Two of these lie in a cable gland, one on each face of a rubber sealing ring, and carry the squeeze into it while the tightening screw turns. Each sits loose in a 19.2 mm bore, which is threaded around one of them. The rubber covers it from the edge of its opening out to 18.9 mm and presses with 1,140 N. Behind one washer is a flat shoulder with a 15 mm hole, behind the other a flat, rotating screw tip with a 16 mm hole; both support it out to its rim. A 12 mm cable must pass through the middle. The gland works outdoors from -25 to +100 °C. At 200,000 glands a year, 400,000 washers are needed.

A flat ring in this quantity is pierced and blanked from coil in one stroke. DC01 steel is stiff and punches well; zinc plating protects it from damp.

The outside is 18.9 mm, which leaves 0.3 mm of play in the bore. The 13 mm hole clears the cable by 1 mm and backs the rubber further in than the 15 and 16 mm holes behind it would.

Thickness follows from the overhang inside the screw's tip, 1.5 mm. The rubber presses with 1,140 N / 148 mm² = 7.7 MPa. Taken as a strip held at the tip's edge, the overhang bends at 6 × 8.7 / 0.61² = 140 MPa, below the steel's yield of about 200 MPa. Half the thickness would give four times that stress, and the washer would dish. The rim is 2.95 mm wide, ample for a clean blank.

The part in build123d (millimetres):

```python
"""Pressure washer."""

from build123d import *

WASHER_D, WASHER_BORE, WASHER_T = 18.9, 13, 0.61

with BuildPart() as washer:
    with BuildSketch():
        Circle(WASHER_D / 2)
        Circle(WASHER_BORE / 2, mode=Mode.SUBTRACT)
    extrude(amount=WASHER_T)

result = washer.part
```
